Each corner post of the cell's clear hood has to stand on a leg of the bench, and this part joins the two. We need 80 a year.

Take the leg's axis at its top face as datum. The leg is 80 x 80 mm and has four M8 threaded cores at ±20, ±20. The post is 30 x 30 mm with one M8 core in its middle. It stands flush with two outer sides of the leg, so its axis is at -25, -25.

A 10 mm laminate worktop lies on the leg around the post. At least 3 mm of it must remain over your part, and nothing may stick up into it. The hood puts about 100 N on each post; rails and panes brace the posts sideways. Indoor use.

The post's screw at -25, -25 is only 7 mm from the leg's core at -20, -20, so that core can't have a screw of its own. The other three hold the part to the leg.

All screws must be flush: three heads on top, under the laminate, and the post's head below, against the leg. An M8 countersunk head is 5 mm deep, which makes the plate 6 mm thick and leaves 4 mm of worktop above it. At that thickness I want steel, because little metal is left under the heads.

The outline is the leg's own, 80 x 80 mm with 4 mm corners. A laser cuts the blank. The four holes are then drilled and countersunk in a jig, three from above and one from below, and the plate is powder-coated.

The part in build123d (millimetres):

```python
"""Post plate."""

from build123d import *

RIGHT = (1, 0, 0)
BACK = (0, 1, 0)
FRONT = (0, -1, 0)
UP = (0, 0, 1)
DOWN = (0, 0, -1)
CUT = Mode.SUBTRACT
CLEAR = {3: 3.4, 4: 4.5, 5: 5.5, 6: 6.6, 8: 9}
MODULE, LEG, POST = 40, 80, 30
POST_PLATE_T = 6


def at(point, way=UP, across=None):
    """A place whose z points that way."""
    return Plane(origin=point, x_dir=across or (BACK if abs(way[0]) == 1 else RIGHT), z_dir=way).location


def on_z(points, z):
    return [(x, y, z) for x, y in points]


def span(size, middle=0):
    return middle - size / 2, middle + size / 2


def block(xs, ys, zs, mode=Mode.ADD, r=0, along="z"):
    """A rectangle, with corners of radius r, extruded along one axis."""
    (x0, x1), (y0, y1), (z0, z1) = sorted(xs), sorted(ys), sorted(zs)
    middle = ((x0 + x1) / 2, (y0 + y1) / 2, (z0 + z1) / 2)
    way, w, h, length = {"z": (UP, x1 - x0, y1 - y0, z1 - z0), "y": (FRONT, x1 - x0, z1 - z0, y1 - y0), "x": (RIGHT, y1 - y0, z1 - z0, x1 - x0)}[along]
    with BuildSketch(Plane(at(middle, way)).offset(-length / 2)) as outline:
        RectangleRounded(w, h, r) if r else Rectangle(w, h)
    extrude(outline.sketch, amount=length, dir=way, mode=mode)


def rods(points, way, d, length, mode=Mode.ADD):
    with Locations(*[at(p, way) for p in points]):
        Cylinder(d / 2, length, align=(Align.CENTER, Align.CENTER, Align.MIN), mode=mode)


def holes(points, way, d, depth):
    rods(points, way, d, depth, CUT)


def countersunk(points, way, m, depth):
    """For ISO 10642 heads."""
    holes(points, way, CLEAR[m], depth)
    with Locations(*[at(p, way) for p in points]):
        Cone(1.12 * m, m / 2, 0.62 * m, align=(Align.CENTER, Align.CENTER, Align.MIN), mode=CUT)


def cores(w, h):
    return [(x, y) for x in (span(MODULE) if w == LEG else (0,)) for y in (span(MODULE) if h == LEG else (0,))]


POST_ON_PLATE, POST_PLATE_SCREWS = ((POST - LEG) / 2, (POST - LEG) / 2), cores(LEG, LEG)[1:]

with BuildPart() as plate:
    block(span(LEG), span(LEG), (0, POST_PLATE_T), r=4)
    countersunk(on_z(POST_PLATE_SCREWS, POST_PLATE_T), DOWN, 8, POST_PLATE_T)
    countersunk(on_z([POST_ON_PLATE], 0), UP, 8, POST_PLATE_T)

result = plate.part
```
